Two mirrored halves, back to back, make the turning member of a ladder hinge. Design one; 180,000 a year. Measure from the pivot.

At the 12 mm pivot the fixed plates leave 5.4 mm each side. A bolt, 6.1 mm thick, points at it, 61° from the cross line. Home, its tip is 32 mm out, with a 30° bevel 1.5 mm long on one edge; drawn, 47 mm. It must hold the hinge straight and folded by 72° and 144°, never past straight. The plates' back flanges, 12 mm beyond the cross line, can be a last stop.

The rail's bore, 58 x 22 mm, starts 6.3 mm beside the pivot and is free from 65 to 124.4 mm. 6.4 mm rivets cross its narrow sides on the midplane at 78 and 103 mm. Each hinge carries 380 N m, and about 1,000 once in test.

I press the half from 2.66 mm S355 sheet. The notches are punched in the blank; both halves are welded, then plated.

The disc has a radius of 43 mm and three notches, 6.55 mm wide. Square flanks can't push the bolt out, and a sloped root seats its bevel. The rim beside the straight notch is raised to 45 mm, which makes that flank 10.3 mm long. In use it takes 9.6 kN: 9,600 / (10.3 x 5.32) = 175 MPa. The test gives about 460 MPa, which yields locally and needs proving on samples.

On its other side a nose 3 mm higher than the drawn bolt keeps the hinge from passing straight. A shoulder meets the back flanges in an overload.

A 2.4 mm boss guides the disc at the hub. Beyond the disc the sheet ramps out to fill the rail's bore. Seams close the two shanks into one tube, which is then drilled for the rivets.

The model, in CadQuery:

```python
"""Inner shell left."""

from math import atan2, cos, radians, sin, tan
import cadquery as cq

LEAN = 18
A_FOLD = 180 - 2 * LEAN  # how far the top hinges are folded from straight
STILE_D = 64
STILE_T = 25
STILE_WALL = 1.5
FLANGE_WALL = 3
STILE_START = 65  # from the pivot
RIVET_AT = (13, 38)
RIVET_HOLE = 6.6
SCREW_HEAD_H = 3.3
STILE_GAP = SCREW_HEAD_H  # pivot to stile: leaves room for a screw head on each rail when the A is shut
STILE_X = STILE_GAP + STILE_D / 2
SHEET, DISC_SHEET = 2.28, 2.66  # of outer and inner shells
DISC_BEND_R = 2.2
FORM_R = 4
DISC_EDGE_R = DISC_BEND_R + DISC_SHEET
SHANK_PLAY, SHANK_END = 0.2, 124  # the shank goes in as far as the first rung
HALF = STILE_T / 2 - STILE_WALL - SHANK_PLAY
FRONT = STILE_GAP + FLANGE_WALL + SHANK_PLAY
BACK = STILE_GAP + STILE_D - FLANGE_WALL - SHANK_PLAY
SEAM = 0.1  # half the gap between the flanges of left and right shells
LIGHT_D, LIGHT_AT = 36, 98  # hole that lightens the shank
STOP_PLAY, STOP_R = 1.1, 5  # locked straight, the end stop stays open until an overload
RUN_OUT = 11  # how far the pressed form goes on past the trimmed edge
SHOULDER_R = 35
STOP_Y = 12
HUB_R, HUB_FOOT_R, DISH_DEPTH = 11, 17, 3.1
LIP_Z = HALF - DISH_DEPTH - SHEET
DISC_R = 43
RAMP_AT, RAMP_RUN, RAMP_TURN = 32.5, 20, -45  # the slope from disc to shank
NECK_Y, NECK_ARC, HORN, SHOULDER_Y = -49, 22, (57, 2), -33  # where the flanges of the inner shells run out
PIVOT_D = 12
PLAY = 0.2
END_PLAY = 0.4
BOSS_H = LIP_Z - DISC_SHEET - END_PLAY  # the disc runs on its bosses between the dishes
BOLT_ANGLE = 61  # from the cross line; so the drawn bolt clears the rivets in the fixed plates' own rail
BOLT_T = 6.1
BOLT_NOSE = 32
STROKE = 15
BEVEL = 30
BEVEL_END = BOLT_NOSE + 1.5
ROOT_R = 2.5  # at the foot of the notch
NOTCH_PLAY = 0.45
NOTCH_SIDE = -(BOLT_T + NOTCH_PLAY) / 2  # the flank with the nose
NOTCH_FOLDS = (0, 90 - LEAN, A_FOLD)  # straight, stand-off and A
NOSE_H, NOSE_LAND, NOSE_ARC = 2, 2.5, 20  # on opening, the nose beside each notch stops the bolt over it
NOSE_R, NOSE_LEAD = DISC_R + NOSE_H, 0.5  # its flank leans back by the play of the hinge, to lead the bolt in
TALL_NOSE_R = BOLT_NOSE + STROKE + 3  # even the drawn bolt can't get over the nose of the straight notch
TALL_NOSE_LAND, TALL_NOSE_ARC = 6, 50  # that notch carries the leaning ladder, so its nose is backed as far as the end stop
TOOTH_ARC = NOTCH_FOLDS[1] - 6  # on its other side the rim is as high as the next nose, and runs into it

ORIGIN, Z_AXIS = (0, 0, 0), (0, 0, 1)


def polar(r, angle):
    """A point of the hinge, given by its distance and direction from the pivot."""
    return r * cos(radians(angle)), r * sin(radians(angle))


def rounded(outline):
    """A sketch from corners with their radii."""
    points = [(x, y) for x, y, r in outline]
    face = cq.Sketch().polygon([*points, points[0]])
    for x, y, r in outline:
        if r:
            face = face.reset().vertices(cq.selectors.NearestToPointSelector((x, y, 0))).fillet(r)
    return face.reset()


def inner_form(inset):
    """What lies under one skin of an inner shell: inset 0 is its outside, DISC_SHEET its inside."""
    rise, far, end = HALF - DISC_SHEET, BACK + RUN_OUT, -SHANK_END - RUN_OUT
    shift = inset * tan(atan2(rise, RAMP_RUN) / 2)
    foot, top = (RAMP_AT + shift, DISC_SHEET - inset), (RAMP_AT + RAMP_RUN + shift, HALF - inset)
    step = rounded([
        (2 * end, -RUN_OUT, 0), (-2 * end, -RUN_OUT, 0), (-2 * end, top[1], 0),
        (*top, FORM_R + DISC_SHEET - inset), (*foot, FORM_R + inset), (2 * end, foot[1], 0),
    ])
    r = DISC_EDGE_R + 1
    plan = rounded([
        (FRONT, end, r), (BACK, end, r), (BACK, SHOULDER_Y, SHOULDER_R), (*HORN, r), (far, HORN[1], r),
        (far, far, r), (-far, far, r), (-far, NECK_Y, r), (FRONT, NECK_Y, r),
    ]).wires().val()
    if inset:
        plan = plan.offset2D(-inset)[0]
    block = (
        cq.Workplane("XY").add(plan).toPending()
        .extrude(2 * RUN_OUT + HALF)
        .translate((0, 0, -RUN_OUT))
    )
    form = (
        cq.Workplane("XZ").placeSketch(step)
        .extrude(-end, both=True)
        .rotate(ORIGIN, Z_AXIS, RAMP_TURN)
        .intersect(block)
    )
    form = (
        form.faces().filter(lambda f: abs(f.normalAt().z) < 0.01)
        .edges().filter(lambda e: e.Center().z > -0.1 and abs(e.tangentAt(0.5).z) < 0.99)
        .fillet(DISC_EDGE_R - inset)
    )
    # boss round the pivot
    shrink = inset * tan(atan2(BOSS_H, HUB_FOOT_R - HUB_R) / 2)
    base = DISC_SHEET - inset
    boss = cq.Solid.makeCone(HUB_FOOT_R - shrink, HUB_R - shrink, BOSS_H, cq.Vector(0, 0, base))
    return (
        form.union(cq.Workplane(obj=boss))
        .edges(cq.selectors.NearestToPointSelector((0, 0, base))).fillet(FORM_R + inset)
        .edges(cq.selectors.NearestToPointSelector((0, 0, base + BOSS_H))).fillet(FORM_R + DISC_SHEET - inset)
    )


def notch():
    """Corners of a notch, along and across the bolt: two square flanks, and a slope at the root for the bevel to seat on."""
    slope, out = tan(radians(BEVEL)), TALL_NOSE_R + 1
    seat = BEVEL_END + NOTCH_PLAY / 2 / slope
    return [(seat, -NOTCH_SIDE, ROOT_R), (seat + 2 * NOTCH_SIDE / slope, NOTCH_SIDE, ROOT_R), (out, NOTCH_SIDE, 0), (out, -NOTCH_SIDE, 0)]


def inner_outline():
    """The disc, with a notch and a nose for each working position, and the shank."""
    height = 2 * HALF
    sector = (
        cq.Workplane("XY")
        .polyline([(0, 0), polar(2 * NOSE_R, BOLT_ANGLE), polar(2 * NOSE_R, BOLT_ANGLE + TOOTH_ARC)]).close()
        .extrude(height)
    )
    tooth = cq.Workplane("XY").circle(NOSE_R).extrude(height).intersect(sector)  # the high tooth beside the straight notch
    stop = STOP_Y - STOP_PLAY  # just past straight, this shoulder meets the back flanges of the outer shells
    shank = (
        cq.Workplane("XY")
        .polyline([(0, -SHANK_END), (BACK + 1, -SHANK_END), (BACK + 1, SHOULDER_Y), (HORN[0] - 2, stop), (0, stop),
                   polar(DISC_R, -90 - NECK_ARC), (0, NECK_Y + 1)]).close()
        .extrude(height)
    )
    outline = cq.Workplane("XY").circle(DISC_R).extrude(height).union(tooth).union(shank)
    for fold in NOTCH_FOLDS:
        tip, land, arc = (NOSE_R, NOSE_LAND, NOSE_ARC) if fold else (TALL_NOSE_R, TALL_NOSE_LAND, TALL_NOSE_ARC)
        nose = rounded([(0, 0, 0), (*polar(DISC_R, -arc), 0), (tip, NOTCH_SIDE - land, 2),
                        (tip, NOTCH_SIDE - NOSE_LEAD, 0), (tip - 2 * NOSE_H, NOTCH_SIDE + NOSE_LEAD, 0)])
        turn = BOLT_ANGLE + fold
        outline = (
            outline
            .union(cq.Workplane("XY").placeSketch(nose).extrude(height).rotate(ORIGIN, Z_AXIS, turn))
            .cut(cq.Workplane("XY").placeSketch(rounded(notch())).extrude(height).rotate(ORIGIN, Z_AXIS, turn))
        )
    return (
        outline.edges("|Z")
        .edges(cq.selectors.NearestToPointSelector((DISC_R, stop, height / 2)))
        .fillet(STOP_R)
    )


def inner_holes():
    return [((0, 0), PIVOT_D + PLAY), ((STILE_X, -LIGHT_AT), LIGHT_D)]


blank = inner_outline()
for at, d in inner_holes():
    blank = blank.cut(cq.Workplane("XY").center(*at).circle(d / 2).extrude(2 * HALF))

part = inner_form(0).cut(inner_form(DISC_SHEET)).intersect(blank)

# the discs touch, the flanges leave a seam
seam = cq.Workplane("XY").box(SHANK_END, 2 * SHANK_END, SEAM, centered=(False, True, False))
part = (
    part
    .cut(seam.translate((RAMP_AT + 1, 0, 0)).rotate(ORIGIN, Z_AXIS, RAMP_TURN))
    .cut(seam.rotate(ORIGIN, Z_AXIS, -90).translate((0, NECK_Y + DISC_EDGE_R + 1, 0)))
)

# drilled once the two shanks are welded into one tube
rivets = (
    cq.Workplane("YZ")
    .pushPoints([(-STILE_START - y, 0) for y in RIVET_AT])
    .circle(RIVET_HOLE / 2)
    .extrude(BACK + 1)
)

result = part.cut(rivets)
```
